The rod of a small electric cylinder passes the thrust from its piston to whatever the buyer screws on. Distances run from the piston's front face.

1. The piston has a socket 21 mm deep with an M28 x 1.5 thread. The last 3 mm have no thread. The rod must seat on the piston's face, not on the socket's floor.
2. The free end lies at 251 mm and takes a plug with an M24 x 1.5 thread, 30 mm long.
3. A 20 mm ball screw enters from the piston's side and turns inside, up to 150 mm deep.
4. A 30 mm bush and a wiper run on the outside.
5. The load is 10 kN, push or pull.

The cylinder works indoors in dust and oil mist. 300 rods are needed a year.

I start from chromed hollow bar of hardened shaft steel, 30 x 22 mm. Its outside is ready for the bush and wiper, and its bore clears the turning screw by 1 mm all round. Turning then only adds the ends.

The piston's end is a plug 20 mm long. That is 1 mm less than the socket's depth, so the 30 mm shoulder seats on the piston's face and squares the rod. A push bears there at 10,000 / 91 mm² = 110 MPa. Beside the shoulder a relief, 3 mm wide and 25.6 mm across, lets the thread screw fully home. It is the thinnest section: π/4 x (25.6² - 22²) = 135 mm², or 74 MPa at 10 kN.

The free end is tapped M24 x 1.5 over 32 mm, 2 mm more than the plug, and ends in a relief 24.5 mm wide. The wall there is 2.75 mm, which carries 42 MPa.

The model, in build123d:

```python
"""Small rod."""

from types import SimpleNamespace as Sizes
from build123d import *

EDGE = 0.5
FINE, RELIEF, RELIEF_DEPTH = 1.5, 3, 1.2  # pitch of the fine threads, and their relief grooves
LARGE = Sizes(
    side=94, corner=8, bore=82, ties=72, rod=55,  # corner screws as ISO 15552 size 80
    block=40, block_corner=5, pilot=60, mounts=(76, 34), mount_screw=8,  # rear face of the bearing block
    screw=32, journal=25, journal_pitch=1.5, shaft=20, shaft_key=6,  # ball screw
    nut=50, nut_length=62, nut_flange=80, nut_flats=62, nut_flange_t=12, nut_circle=65, nut_screw=8,  # DIN 69051 ball nut
    bearing=62, bearing_w=17, bearing_z=3, shoulder=54, shim=50, spacer=(32, 5), locknut=38, locknut_t=15,  # 7305 B, which outlasts the ball screw
    gland=11, gland_bore=35, gland_circle=70, gland_screws=10, stop=50,
    rear_bumper=43, front_bumper=(65, 75), spigot=14, bush=(60, 25), wiper=(72, 8),
    piston=75, front_ring=49, rod_bore=46, rod_thread=48, end_thread=48, end_length=40, pitch=2, relief=1.5, thread=24)
SMALL = Sizes(
    side=80, corner=7, bore=63, ties=58, rod=30,
    block=42, block_corner=7, pilot=50, mounts=(60, 28), mount_screw=6,
    screw=20, journal=15, journal_pitch=1, shaft=12, shaft_key=4,
    nut=36, nut_length=50, nut_flange=58, nut_flats=44, nut_flange_t=10, nut_circle=47, nut_screw=6,  # DIN 69051 ball nut
    bearing=35, bearing_w=11, bearing_z=-3, shoulder=29, shim=25, spacer=(21, 21), locknut=30, locknut_t=14,  # 7202 B
    gland=9, gland_bore=23, gland_circle=48, gland_screws=4, stop=36,
    rear_bumper=30, front_bumper=(42, 54), spigot=4, bush=(34, 30), wiper=(38, 5),
    piston=76, front_ring=62, rod_bore=22, rod_thread=28, end_thread=24, end_length=30, pitch=FINE, relief=RELIEF_DEPTH, thread=20)
SPARE = 5
STROKE_SHORT = 150
FLANGE_T = 25
CAP_L = 45
NOSE_L = 31
BUMPER_T = 6
REAR_SEAT = 12
THREAD_SPARE = 2
ROD_HOME, ROD_HOME_C = 46, 10  # how far a rod stands out at home
CUT = Mode.SUBTRACT


def rear_stop(s):
    """The piston's rear face when the nut meets the rear bumper."""
    return REAR_SEAT + BUMPER_T + s.nut_flange_t


def barrel_length(s, stroke):
    return rear_stop(s) + s.piston + stroke + 2 * SPARE + BUMPER_T + s.spigot


def rod_length(s, stroke):
    """From the piston's front face to the rod's end."""
    front = FLANGE_T + ROD_HOME if s is LARGE else CAP_L + NOSE_L + ROD_HOME_C
    return barrel_length(s, stroke) + front - (rear_stop(s) + SPARE + s.piston)


def half_section(*corners):
    """Half section of a round piece through corners (diameter, z); a third number chamfers that corner, and a fourth rounds it instead."""
    with BuildSketch(Plane.XZ) as sketch:
        Polygon(*[(c[0] / 2, c[1]) for c in corners], align=None)
        for d, z, size in (c for c in corners if len(c) == 3):
            chamfer(sketch.vertices().sort_by_distance((d / 2, z, 0))[0], size)
        for d, z, _, radius in (c for c in corners if len(c) == 4):
            fillet(sketch.vertices().sort_by_distance((d / 2, z, 0))[0], radius)
    return sketch.sketch


def inside_thread(d, length, z, way, recess=0):
    """The room of a fine inside thread and its relief for a plug of this length, from the end at z inward."""
    inner, mouth = z + way * (length + THREAD_SPARE), d + 2 * EDGE
    plain = [(mouth + 2 * EDGE, z), (mouth, z + way * EDGE)] if recess else []
    return half_section((0, z), *plain, (mouth, z + way * recess), (d, z + way * (recess + EDGE)), (d, inner),
                        (d + EDGE, inner), (d + EDGE, inner + way * RELIEF), (0, inner + way * RELIEF))


def plug_end(s, d, length):
    """Corners of a fine thread that stands behind z = 0, from its relief to its end."""
    neck = d - 2 * s.relief
    return [(neck, 0), (neck, -RELIEF), (d, -RELIEF), (d, -length, s.relief)]


s, length = SMALL, rod_length(SMALL, STROKE_SHORT)
with BuildPart() as part:
    revolve(half_section((s.rod_bore, length), (s.rod, length, EDGE), (s.rod, 0), *plug_end(s, s.rod_thread, s.thread), (s.rod_bore, -s.thread)), Axis.Z)
    revolve(inside_thread(s.end_thread, s.end_length, length, -1), Axis.Z, mode=CUT)

result = part.part
```
